A sweeping robot's hub motor has a fixed axle, held in an aluminium block on the chassis. The part wanted closes the block from below and clamps the axle.

- Axle: Ø16 with two flats 13 apart, so each flat is 9.3 wide. The lower flat stands 0.5 proud of the block's underside.
- Block's underside: 38 along the axle by 64 across, with two M6 threads 15 deep, 20 to each side of the axle's centre line.
- Motor torque on the axle: 18 N m peak, both ways.
- The tyre's load, 400 N, acts 42 outboard of the block's middle.
- Room along the axle: 38, between the chassis wall and a brake lever.
- Dry, dusty floors; 4,000 a year.

The clamp has to stop the axle from rocking on its flats. For 18 N m on flats 9.3 mm wide that takes 18 / 0.0093 = 1.9 kN. I tighten each screw to 2 kN, 4 kN together, which leaves a factor of two and also covers the overhung tyre.

The cap then bends over the axle like a short beam. The moment is 2 kN × 17.7 mm = 35 N m, and a section 36 wide and 6 thick has 216 mm³, so the stress is 164 MPa. At 5 mm it would reach 236, the yield point of mild steel, so 6 mm it is.

The shape is a plain plate, 36 × 62 with 3 mm corners, 1 mm inside the block's edges all round. Two 6.6 mm holes take the screws. It is laser-cut, tumbled to take off the burr, and zinc-plated. Its flat face bridges the 0.5 mm gap, so the force goes into the axle and not into the block.

CAD program (build123d, mm):

```python
"""Axle cap."""

from math import radians
from build123d import *

Z = Vector(0, 0, 1)


def pad(w, h, r=0, at=(0, 0)):
    with BuildSketch() as sketch:
        with Locations(at):
            RectangleRounded(w, h, r) if r else Rectangle(w, h)
    return sketch.sketch


def discs(d, places=((0, 0),)):
    with BuildSketch() as sketch:
        with Locations(*places):
            Circle(d / 2)
    return sketch.sketch


BLOCK_W = 38
BLOCK_L = 64
CAP_SCREWS = (-20, 20)
K_FACTOR = 0.38
EDGE_BREAK = 0.3  # the chamfer where broken is set; this cap has none, and is tumbled instead


def allowance(t, angle=90):
    """The length of a bend in the flat; the inside radius is one thickness."""
    return radians(abs(angle)) * t * (1 + K_FACTOR)


def folded(flat, t, bends=(), taps=None, broken=False):
    with BuildPart() as part:
        extrude(flat, t)
        if broken:  # the outline and the windows, on both faces
            chamfer([e for face in part.faces().filter_by(Plane.XY) for e in face.edges() if not e.is_closed], EDGE_BREAK)
        for d, places in (taps or {}).items():
            extrude(discs(d, places), t, mode=Mode.SUBTRACT)
        for start, way, angle in bends:
            way, length = Vector(way), allowance(t, angle)
            line = Plane(Vector(start), z_dir=way)
            hinge = Axis(Vector(*start, 2 * t if angle > 0 else -t), way.cross(Z))
            flange = split(part.part, line.offset(length), mode=Mode.PRIVATE)
            split(bisect_by=line, keep=Keep.BOTTOM)
            roots = [f for f in part.faces().filter_by(line) if abs(line.to_local_coords(f.center()).Z) < 1e-4]
            revolve(roots, hinge if angle > 0 else -hinge, abs(angle))
            add(flange.translate(-way * length).rotate(hinge, angle))
    return part.part


AXLE_CAP_T = 6


def axle_cap_blank():
    return pad(BLOCK_W - 2, BLOCK_L - 2, 3) - discs(6.6, [(0, y) for y in CAP_SCREWS]), AXLE_CAP_T


result = folded(*axle_cap_blank())
```
